Under the head of each chain-tensioning screw on a pipe saw carriage, a thrust washer passes up to 10 kN into a fixed steel bar while the screw is being turned. The screw offers a 20.06 mm seat, 4 mm long, below a hexagon head of 27 mm across flats, and the washer has to turn with it. The bar's flat is 26 mm high and 39 mm wide with an 18.5 mm hole in its middle, a side plate stands 24 mm from the screw's axis, the place is wet and gritty, and the yearly need is 400.

The hexagon alone would bear on a narrow ring round the hole, so the washer is made wide: 41 mm, which leaves 3.5 mm to the side plate. It overhangs the flat above and below, but about 600 mm² still bears, and the pressure is 10,000 / 600 = 17 MPa.

Beyond the head's flats it stands out 7 mm. At that pressure, 4 mm of thickness bends with about 155 MPa, which plain C45 carries. The thickness also fills the seat, so head and washer meet without a gap.

The 20 mm bore is pressed onto the 20.06 mm seat. That makes the washer turn with the screw, so all sliding happens on the bar's greased flat. It is a simple turned ring with 1 mm chamfers on the outside, zinc plated.

The model, in CadQuery:

```python
"""Tension washer."""

import cadquery as cq

WASHER_D, WASHER_T = 41, 4
WASHER_SEAT = 20

result = (
    cq.Workplane("XY")
    .circle(WASHER_D / 2)
    .extrude(WASHER_T)
    .edges("%CIRCLE")
    .chamfer(1)
    .faces(">Z")
    .workplane()
    .hole(WASHER_SEAT)
    .edges("%CIRCLE")
    .edges(cq.selectors.RadiusNthSelector(0))
    .chamfer(0.5)
)
```
